Please design the flange that fixes a vacuum tee to a chamber port. Take the sealing face as datum.

The chamber flange is ISO-F 63, 130 mm across. It holds a 5.33 mm thick O-ring in its own groove, 76 to 89.5 mm across and 4 mm deep, and there's no centring ring. Four M8 bolts on a 110 mm circle, at 45° to the tee's side ports, are cut for the standard 12 mm flange thickness.

Behind the face comes the tee's drawn tube, 65 mm outside (up to 0.3 mm out) and 60 mm inside. Its end stops 5 mm from the datum. That joint must hold high vacuum and trap no gas.

The pipework puts 65 N·m of bending on the flange. It is baked at 150 °C. Yearly need: 200.

The O-ring has its groove in the chamber flange, so this face stays plain from the 60 mm bore to the rim. It is turned to Ra 0.8 µm, which leaves circular marks that don't cross the seal.

A slice of 304L bar is turned in two chuckings, then drilled. The tube enters a socket of 65.4 mm from the back, which allows for its 0.3 mm error, and stops on a floor 5 mm behind the face. The weld goes there, reached through the mouth, and the gap behind it opens to the air. A 0.5 mm chamfer marks the seam.

Four 9 mm holes clear the M8 bolts and leave 5.5 mm to the rim. The bending is light for them: the two pairs are 78 mm apart, so 65,000 / 78 = 830 N on a pair.

The part in FreeCAD (millimetres):

```python
"""Bolted flange. Seal face on z = 0."""

import math

import FreeCAD as App
import Part
from FreeCAD import Vector

EDGE = 0.5  # chamfer on the large rims, the bolt holes' fronts and the seam in the mouth
BREAK = 0.3  # small chamfer: lead-ins and broken edges
TUBE_PLAY = 0.4  # over drawn tube, which may be 0.3 out
BORE = 60
WALL = 2.5
TUBE_D = BORE + 2 * WALL
F_D = 130
F_T = 12  # the standard's thickness
F_SEAM_DEPTH = 5  # from the seal face to the floor of the socket
F_SOCKET_D = TUBE_D + TUBE_PLAY
BOLT_CIRCLE = 110
BOLT_HOLE = 9
BOLT_COUNT = 4
BOLT_START = 45


def rims(piece, *places):
    """The circular edges at each (diameter, height)."""
    return [edge for edge in piece.Edges if isinstance(edge.Curve, Part.Circle) for d, z in places
            if abs(2 * edge.Curve.Radius - d) < 0.01 and abs(edge.Curve.Center.z - z) < 0.01]


flange = Part.makeCylinder(F_D / 2, F_T)
bore = Part.makeCylinder(BORE / 2, F_T + 2, Vector(0, 0, -1))
socket = Part.makeCylinder(F_SOCKET_D / 2, F_T, Vector(0, 0, F_SEAM_DEPTH))  # tube socket
flange = flange.cut(bore).cut(socket)
for i in range(BOLT_COUNT):
    angle = math.radians(BOLT_START + i * 360 / BOLT_COUNT)
    x = BOLT_CIRCLE / 2 * math.cos(angle)
    y = BOLT_CIRCLE / 2 * math.sin(angle)
    flange = flange.cut(Part.makeCylinder(BOLT_HOLE / 2, F_T + 2, Vector(x, y, -1)))
flange = flange.makeChamfer(EDGE, rims(flange, (F_D, 0), (F_D, F_T), (BOLT_HOLE, 0), (BORE, F_SEAM_DEPTH)))
flange = flange.makeChamfer(BREAK, rims(flange, (BORE, 0), (F_SOCKET_D, F_T), (BOLT_HOLE, F_T)))

result = flange
Part.show(result)
```
